Background: a wind-up figure's gear train speeds up in steps. This wheel makes the second step, from its shaft to the crankshaft.

Requirements:
- Drives a steel pinion of 13 leaves, module 0.3, profile shift +0.4, at a centre distance of 7.8 mm. The crankshaft must turn three times as fast.
- Carries 13.3 N mm, also at standstill when the user holds the figure's legs.
- Fixed without play on a knurled seat, 2.48 mm over the crests, which has room for 0.6 mm of thickness against a shoulder.
- A collar of 2.9 mm radius turns on a parallel axis 9.6 mm away, partly in the same plane.
- Turns at about 38 rpm, lightly oiled.
- As light as is sensible, since the figure carries it on its legs.
- 20,000 a year.

Three times 13 leaves is 39 teeth, which fits the 7.8 mm centres at module 0.3. The pinion has a shift of +0.4, so the wheel takes −0.4 to keep that distance, with 0.06 mm taken off the teeth for backlash. Its tip diameter is then 12.06 mm, which leaves 9.6 − 6.03 − 2.9 = 0.67 mm to the collar.

I stamp it from brass C260, which runs well against a steel pinion. Teeth, bore and holes come from one tool, so they stay concentric. It is 0.6 mm thick, as the seat allows. The tooth load is 13.3/5.85 = 2.3 N. Shift and backlash leave the tooth 0.46 mm thick at its root, and at the tip the load acts 0.64 mm above that, so it bends the tooth with 6 × 2.3 × 0.64/(0.6 × 0.46²) = about 70 MPa, well below the yield of half-hard strip.

The 2.4 mm bore grips the knurl by 0.08 mm. Five holes of 2.2 mm lighten the web, and leave 0.8 mm of rim under the teeth and 1.15 mm round the bore.

The model, in FreeCAD:

```python
"""Second wheel."""

import math

import FreeCAD as App
import Part
from FreeCAD import Vector


def polar(centre, radius, angle):
    return centre + Vector(radius * math.cos(math.radians(angle)), radius * math.sin(math.radians(angle)), 0)


MODULE = 0.3
SHIFT = 0.4
BACKLASH = 0.06
WHEEL = 0.6
SECOND_TEETH = 39
WHEEL_SEAT = 2.4
WHEEL_HOLES, WHEEL_HOLE, WHEEL_RIM = 5, 2.2, 1.3


def teeth(count, shift, backlash=0.0):
    """Involute teeth of 20 degrees, the first on +X."""
    pitch, pressure = MODULE * count / 2, math.radians(20)
    base, tip, root = pitch * math.cos(pressure), pitch + MODULE * (1 + shift), pitch - MODULE * (1.25 - shift)
    involute = lambda angle: math.tan(angle) - angle
    thick = MODULE * (math.pi / 2 + 2 * shift * math.tan(pressure)) - backlash
    half = lambda r: math.degrees(thick / 2 / pitch + involute(pressure) - involute(math.acos(min(base / r, 1))))
    at = lambda r, k, way: polar(Vector(0, 0, 0), r, 360 * k / count + way * half(r))
    low = max(base, root)
    middle = (low + tip) / 2
    edges = []
    for k in range(count):
        if root < base:
            edges.append(Part.LineSegment(at(root, k, -1), at(base, k, -1)).toShape())
        edges.append(Part.Arc(at(low, k, -1), at(middle, k, -1), at(tip, k, -1)).toShape())
        edges.append(Part.LineSegment(at(tip, k, -1), at(tip, k, 1)).toShape())
        edges.append(Part.Arc(at(tip, k, 1), at(middle, k, 1), at(low, k, 1)).toShape())
        if root < base:
            edges.append(Part.LineSegment(at(base, k, 1), at(root, k, 1)).toShape())
        edges.append(Part.LineSegment(at(root, k, 1), at(root, k + 1, -1)).toShape())
    return Part.Face(Part.Wire(edges))


count = SECOND_TEETH
thick = WHEEL
bore = WHEEL_SEAT
holes = WHEEL_HOLES
hole = WHEEL_HOLE
circle = (MODULE * SECOND_TEETH - WHEEL_HOLE) / 2 - WHEEL_RIM
shift = SHIFT

wheel = teeth(count, -shift, BACKLASH).extrude(Vector(0, 0, thick))
cutters = [Part.makeCylinder(bore / 2, thick + 2, Vector(0, 0, -1))]
for i in range(holes):
    cutters.append(Part.makeCylinder(hole / 2, thick + 2, polar(Vector(0, 0, -1), circle, 360 * i / holes)))

result = wheel.cut(cutters)
Part.show(result)
```
